Two parallel frame beams of a track trolley need a cross member that keeps them from moving up and down against each other. Sensors and cables fill the space between and just under the beams, so the connection is made lower down. A square post, 40 × 40 mm in section, hangs 40 mm down from each beam. The posts' centres are 95 mm either side of the middle, and their bottom ends are level. The cross member joins them there. In the worst lift one beam is pushed up with 1,650 N while the other is hardly loaded. The posts end 90 mm above the rail tops, and at least 40 mm must stay free over the rails. The yearly need is 40, for outdoor use.

This is a short beam in bending between two stiff posts. If it carried the whole 1,650 N as shear, with the bending reversing at mid-span, the moment at a post's inner face would be 1,650 N × 75 mm = 124 N m.

A 40 × 40 × 2 tube in S235 has a modulus of about 3,540 mm³, so the stress is 35 MPa. The same width as the posts lets the side walls meet in line, while each post's inner and outer walls stand on the tube's top wall; the weld runs round each foot. Cut square at 230 mm, the tube ends flush with the posts' outer faces. It needs no holes, so a saw cut at each end finishes it.

The part in CadQuery (millimetres):

```python
"""Tie, drawn from its left end: the middle between the beams is at x = 115, and the rail tops are at z = -70."""

import cadquery as cq

BEAM = (50, 40, 2)
TIE = (40, 40, 2)
BEAM_X = 90
BEAM_OUT = BEAM_X + BEAM[0] / 2


def tube(section, length):
    """A length of tube along x from the origin."""
    w, h, wall = section
    bore = (
        cq.Workplane("YZ")
        .rect(w - 2 * wall, h - 2 * wall)
        .extrude(length)
        .edges("|X")
        .fillet(0.5 * wall)
    )
    return (
        cq.Workplane("YZ")
        .rect(w, h)
        .extrude(length)
        .edges("|X")
        .fillet(1.5 * wall)
        .cut(bore)
    )


tie = tube(TIE, 2 * BEAM_OUT)

result = tie
```
